- Guides one of a pallet shuttle's two lifting strips up and down; two posts per strip, 1,200 a year.
- Datum: the lowered strip's underside, measured downward.
- Strip: four M5 threads on a 38 mm circle.
- Frame: an oiled bronze bush, bore 25 mm, from 10 to 70 mm. Its top also supports the lowered strip.
- Floor: a 40 mm hole, from 114 to 118 mm.
- The strip rises 40 mm in use and must be stopped at 41. When the shuttle is hoisted by its strips, each stop carries 0.9 kN.
- Braking with a pallet up puts 0.35 kN sideways on each post.
- A full pallet bends the strip and shifts the post 0.13 mm in its bush.

I turn post and flange in one piece from 42CrMo4, so no joint sits where the side load bends it. With the strip up, its underside is 50 mm above the bush: 0.35 kN × 50 mm / 1,479 mm³ is only 12 MPa.

The post is 24.7 mm across. The 0.3 mm of play takes the 0.13 mm shift without jamming.

The flange is 10 mm thick, exactly the space between strip and bush, so it supports the lowered strip. At 52 mm across it holds four countersunk M5 screws, whose heads stay about 1 mm clear of the post.

The whole part is 111 mm long. Its end lies 41 mm below the bush, and an M8 thread there takes a large end washer as the upper stop. The 40 mm floor hole gives that washer room.

CAD program (FreeCAD, mm):

```python
"""Guide post."""

import FreeCAD as App
import Part
from FreeCAD import Vector
from math import cos, radians, sin, tan

DOWN = Vector(0, 0, -1)
LEAD = 0.5                                  # lead-in on shaft ends, bores and seats
PITCH = {2.5: 0.45, 3: 0.5, 4: 0.7, 5: 0.8, 6: 1, 8: 1.25, 10: 1.5}
TAP_DRILL = {2.5: 2.05, 3: 2.5, 4: 3.3, 5: 4.2, 6: 5, 8: 6.8, 10: 8.5}
CLEARANCE = {2.5: 2.9, 3: 3.4, 4: 4.5, 5: 5.5, 6: 6.6, 8: 9, 10: 11}
SUNK_HEAD = 2.24                            # ISO 10642 head, times the thread
STRIP_Z = 120
POST_D = 25
POST_FLANGE = (52, 10)
POST_CIRCLE = 38
POST_FOOT = 9
POST_PLAY = 0.3                             # the loaded strip splays each post by 0.13


def ring(circle, z, count=4, start=45):
    """Points on a bolt circle."""
    turns = [radians(start + 360 * k / count) for k in range(count)]
    return [Vector(circle / 2 * cos(a), circle / 2 * sin(a), z) for a in turns]


def clear(size, points, along, depth):
    """Clearance holes to ISO 273, countersunk."""
    r = CLEARANCE[size] / 2
    sink = round(SUNK_HEAD * size, 2) / 2
    tools = []
    for p in points:
        tools.append(Part.makeCylinder(r, depth, p, along))
        tools.append(Part.makeCone(sink, r, sink - r, p, along))
    return tools


def tapped(size, point, along, depth):
    """A blind tapped hole, with the tip of its drill."""
    core = TAP_DRILL[size] / 2
    pilot = round(depth + 2.5 * PITCH[size], 1)
    return [
        Part.makeCylinder(size / 2, depth, point, along),
        Part.makeCylinder(core, pilot, point, along),
        Part.makeCone(core, 0, core / tan(radians(59)), point + along * pilot, along),
    ]


POST_LONG = STRIP_Z - POST_FOOT


def make_guide_post():
    flange_d, flange_h = POST_FLANGE
    flange = Part.makeCylinder(flange_d / 2, flange_h)
    shaft = Part.makeCylinder((POST_D - POST_PLAY) / 2, POST_LONG - flange_h, Vector(0, 0, flange_h))
    post = flange.fuse(shaft).removeSplitter()

    # both rims of the flange and the top of the shaft
    rims = [e for e in post.Edges if isinstance(e.Curve, Part.Circle)
            and (e.Curve.Radius > POST_D or e.CenterOfMass.z > POST_LONG - LEAD)]
    post = post.makeChamfer(LEAD, rims)

    bores = tapped(8, Vector(0, 0, POST_LONG), DOWN, 16)
    bores += clear(5, ring(POST_CIRCLE, flange_h), DOWN, flange_h)
    for bore in bores:
        post = post.cut(bore)
    return post.removeSplitter()


result = make_guide_post()
Part.show(result)
```
